Needed: the turning body of a hub motor, which joins tyre, magnet ring and outer bearing. 200 a year, at low tooling cost.

Positions run from the tyre's middle, outward positive.

- Airless tyre: bonded on a 154 mm seat from −20 to 20; it needs a stop at its outer side. The tyre is 50 mm wide, and nothing may stand beyond it.
- Magnet ring: 134 mm outside, from −15 to 13, bonded in. The air gap inside it is 0.5 mm.
- Bearing: 40 mm outside, from 5 to 17. It must be removable.
- The fixed coils end at 16, out to 57 mm radius.
- Inner cover: 137.95 mm spigot, 4 mm long, with six M4 screws at 73 mm radius, meeting the shell at −20.
- Outer cap: 101.6 mm across and 3 mm thick, with three M3 screws at 40 mm radius.
- A kerb puts 2 kN on the bearing seat; the motor gives 14 N m.
- Rain, grit and salt.

A cup 168 mm across with thin walls would turn most of a solid billet into swarf. At 200 a year a sand-casting pattern is cheap, so the shell is cast in A356 with 3 degrees of draft inside. The seats for tyre, magnets and bearing are then turned in one chucking, which keeps the 0.5 mm air gap even.

A 168 mm flange from 20 to 24 stops the tyre and stays 1 mm inside its side. Under the tyre a 139 mm groove takes out metal where the seat isn't needed. It stops short of the six M4 threads. The magnet ring bears on a 128 mm step.

The web's inner face lies at 18, and at 20 farther out, so the coils have at least 2 mm. The bearing is pressed into a 39.98 mm seat against a lip with a 33 mm hole, through which it can be pressed out again. A recess 2.5 mm deep takes the cap. Powder coat protects the outside.

CAD program (CadQuery, mm):

```python
"""Hub shell. Cast cup: tyre seat, bright rim face, and the seats of rotor ring and outer bearing."""

import math
import cadquery as cq

PITCH = {3: 0.5, 4: 0.7, 5: 0.8, 6: 1, 8: 1.25}
RIM_D, RIM_FACE, SEAT_D, SEAT_HALF = 168, 24, 154, 20
CAP_D = 102
CAP_SEAT = 21.5
CAP_SCREW_R, CAP_SCREWS = 40, 3
WELL_D, WELL = 139, (-6, 15)
WEB_Z, BOSS_D, CAST_DRAFT, CAST_R, PUSH_HOLE = 18, 49, 3, 3, 33
WEB_RISE, WEB_RISE_R = 2, (52, 56)  # outside the cap's recess the web lies further out
BEARING, BEARING_SEATS = (17, 40, 12), (16.99, 39.98)  # 6203-2RS: the turning ring is pressed into N7, the standing one slides on g6
OUTER_BEARING_Z = 5
ROTOR_D = 134
ROTOR_Z = (-15, 13)
ROTOR_STOP, GLUE = 128, 0.06
SPIGOT_D = 138
SPIGOT_DEPTH = 4.3
COVER_SCREW_R, COVER_SCREWS, COVER_THREAD, COVER_DRILL = 73, 6, 9.2, 11.8
AXLE_TIP = OUTER_BEARING_Z + BEARING[2]


def tapped(places, m, thread, drilled):
    """Blind tapped holes that go up from the places."""
    core = (m - PITCH[m]) / 2
    threads = places.circle(m / 2).extrude(thread)
    return threads.union(places.circle(core).extrude(drilled))


def draft(length):
    return length * math.tan(math.radians(CAST_DRAFT))


def shell_web():
    """Corners of the shell's cast inner face, from the boss outward."""
    outer = WEB_Z + WEB_RISE
    return [(BOSS_D / 2 + draft(WEB_Z - OUTER_BEARING_Z), WEB_Z), (WEB_RISE_R[0], WEB_Z), (WEB_RISE_R[1], outer), (ROTOR_STOP / 2 - draft(outer - ROTOR_Z[1]), outer)]


seat, rim, well, rotor, stop, boss, ring = SEAT_D / 2, RIM_D / 2, WELL_D / 2, (ROTOR_D + GLUE) / 2, ROTOR_STOP / 2, BOSS_D / 2, BEARING_SEATS[1] / 2
mouth, step = -SEAT_HALF, SPIGOT_DEPTH - SEAT_HALF

shell = (
    cq.Workplane("XZ")
    .polyline([
        (SPIGOT_D / 2 + 0.5, mouth), (seat - 1, mouth), (seat, mouth + 1), (seat, WELL[0]), (well, WELL[0]), (well, WELL[1]), (seat, WELL[1]), (seat, SEAT_HALF), (rim, SEAT_HALF),
        (rim, RIM_FACE - 1), (rim - 1, RIM_FACE), (CAP_D / 2, RIM_FACE), (CAP_D / 2, CAP_SEAT), (PUSH_HOLE / 2, CAP_SEAT), (PUSH_HOLE / 2, AXLE_TIP), (ring, AXLE_TIP),
        (ring, OUTER_BEARING_Z + 0.5), (ring + 0.5, OUTER_BEARING_Z), (boss, OUTER_BEARING_Z), *shell_web(),
        (stop, ROTOR_Z[1]), (rotor, ROTOR_Z[1]), (rotor, step + 0.5), (rotor + 0.5, step), (SPIGOT_D / 2, step), (SPIGOT_D / 2, mouth + 0.5)])
    .close()
    .revolve(360, (0, 0, 0), (0, 1, 0))
    .edges("%CIRCLE")
    .filter(lambda e: WEB_Z - 0.01 < e.Center().z < WEB_Z + WEB_RISE + 0.01 and e.radius() < stop)
    .fillet(CAST_R)
)

cover_screws = cq.Workplane("XY", origin=(0, 0, mouth)).polarArray(COVER_SCREW_R, 0, 360, COVER_SCREWS)
cap_screws = cq.Workplane("XY").polarArray(CAP_SCREW_R, 0, 360, CAP_SCREWS).circle(3 / 2).extrude(RIM_FACE)

result = shell.cut(tapped(cover_screws, 4, COVER_THREAD, COVER_DRILL)).cut(cap_screws)
```
